- Brings 7 kV, at 0.5 mA or less, from a screw terminal to a thin carbon electrode on a film pouch.
- Datum: the electrode's surface at the finger's middle plane; x outward from the middle plane of the finger's 3 mm thick backbone, z up.
- Terminal: an M3 screw along y at x = 8.8, z = 18.9. It clamps a ring terminal and this part against a wall whose inner face is at y = 12.5.
- Electrode track: 2.5 mm wide, from x = 5 to 7.5, flat at z = 0. It is 15 µm thick and must not be scratched or pressed hard.
- Passage: a window in the wall's floor, 3.5 mm wide and centred on the track, from y = 6.6 to 12.5. The floor lies between z = 2.5 and 6.4 there.
- The joint on the track hardly moves. Dry room.
- 20 a year.

The current is tiny, so stiffness and a safe joint decide the section. I use 0.3 mm copper, 2.5 mm wide like the track. It is laser cut flat and bent once, with a 0.3 mm inside radius.

The upper end is a 6 mm eye with a 3.4 mm hole, clamped flat on the wall by the terminal's screw. From the foot the shank rises straight for about 7 mm to pass the window with at least 0.3 mm on each side, then leans 2.5 mm outward to the eye. The foot turns inward over the track with about 3.5 mm of flat. That gives conductive adhesive an area to hold, so no spring pressure bears on the 15 µm layer. The foot's cut edges stay off it too. Square edges lying on the ink would leave no room for the adhesive, and a laser's burr can be thicker than the layer. So before the strip is bent, the foot's lower edges are deburred and rounded to about 0.1 mm, which the model shows as a bevel. The foot is glued 0.1 mm above the track, and the eye's 0.2 mm of play round the screw lets it be set to that height before the screw is tightened.

The model, in build123d:

```python
"""Red contact strip."""

import math
from build123d import *

CLEAR = {2: 2.4, 3: 3.4, 5: 5.5}
FINGER_W = 30
MOUNT_H = 24
MOUNT_DEPTH = 28.5
MOUNT_SIDE = 2.5
TERMINAL_AT = (6.7, 16.7)
STRIP_T, STRIP_W, STRIP_R, STRIP_HEAD_D, STRIP_FOOT, STRIP_KNEE = 0.3, 2.5, 0.3, 6, 4, 6
GLUE_T = 0.1  # conductive adhesive between the foot and the ink
STRIP_EDGE = 0.1  # the foot's lower edges are deburred and rounded before the strip is bent; drawn as a bevel
BACKBONE_T = 3
ROOT_FREE = 1.3
POUCHES, POUCH_PITCH = 22, 2.5
ROOT_LEAN, FINGER_BEND = -2.25, 15  # degrees inward while the finger grips
FILM_T = 0.015
WELD_X = (4, 26.5)
INK_T = 0.015
INK_MARGIN = 1  # inside the welds
ELECTRODE_X = (WELD_X[0] + INK_MARGIN, 15.5)
OUTER_TRACK = (ELECTRODE_X[0], ELECTRODE_X[0] + STRIP_W)
RED_LAND = OUTER_TRACK
FACE_X = BACKBONE_T / 2
POCKET_Y = FINGER_W / 2 - MOUNT_SIDE
BEND_R = POUCHES * POUCH_PITCH / math.radians(FINGER_BEND)
FOOT_END_Y = POCKET_Y - STRIP_T / 2 - STRIP_FOOT
FOOT_Z = FILM_T + INK_T + GLUE_T  # the foot's underside


def station(s):
    """The backbone's cross-section s pouches from the root; z points to the root."""
    return Pos(0, 0, -ROOT_FREE) * Rot(0, ROOT_LEAN, 0) * Pos(-BEND_R, 0, 0) * Rot(0, FINGER_BEND * s / POUCHES, 0) * Pos(BEND_R, 0, 0)


def spot(place, *point):
    return (place * Pos(*point)).position


def side_view(place, x, z=0):
    point = spot(place, x, 0, z)
    return point.X, point.Z


MOUNT_PLACE = Pos(FACE_X, 0, 0)
LEAVES = [k + 0.5 for k in range(POUCHES)]
RED_CONTACT = (1, LEAVES[0], RED_LAND)


def strip_eye(s):
    """The terminal screw, seen from the leaf at s."""
    return side_view(station(s).inverse() * MOUNT_PLACE, *TERMINAL_AT)


def strip_outline(s, land, end):
    """A strip's face: eye at the terminal screw, shank down to its land on the ink, ending at z = end."""
    (x0, x1), (eye_x, eye_z), knee = land, strip_eye(s), STRIP_KNEE + s * POUCH_PITCH
    cut = 2 * STRIP_EDGE  # the end lies one bevel below the foot, so that half of each cut corner falls on the foot
    with BuildSketch() as outline:
        Polygon((x0 + cut, end), (x1 - cut, end), (x1, end + cut), (x1, knee), (eye_x + STRIP_W / 2, eye_z), (eye_x - STRIP_W / 2, eye_z), (x0, knee), (x0, end + cut), align=None)
        with Locations((eye_x, eye_z)):
            Circle(STRIP_HEAD_D / 2)
            Circle(CLEAR[3] / 2, mode=Mode.SUBTRACT)
    return outline.sketch


def strip_path(side):
    """Down the pocket's wall, and in over the ink."""
    y, z = POCKET_Y - STRIP_T / 2, FOOT_Z + STRIP_T / 2
    return [(side * y, MOUNT_H), (side * y, z), (side * FOOT_END_Y, z)]


def contact_strip(side, s, land):
    """Its foot is glued flat over the ink of the pouch at s. The origin is the middle of that pouch's two films, 0.03 mm below the brief's datum."""
    with BuildPart() as strip:
        with BuildSketch(Plane.YZ):
            with BuildLine():
                FilletPolyline(*strip_path(side), radius=STRIP_R + STRIP_T / 2)
            trace(line_width=STRIP_T)
        extrude(amount=MOUNT_DEPTH, dir=(1, 0, 0))
        chamfer(strip.edges().filter_by(Axis.X).sort_by_distance((0, side * FOOT_END_Y, 0))[0], STRIP_EDGE)
        with BuildSketch(Plane.XZ):
            add(strip_outline(s, land, FOOT_Z - STRIP_EDGE))
        extrude(amount=FINGER_W, both=True, mode=Mode.INTERSECT)
    return strip.part


result = contact_strip(*RED_CONTACT)
```
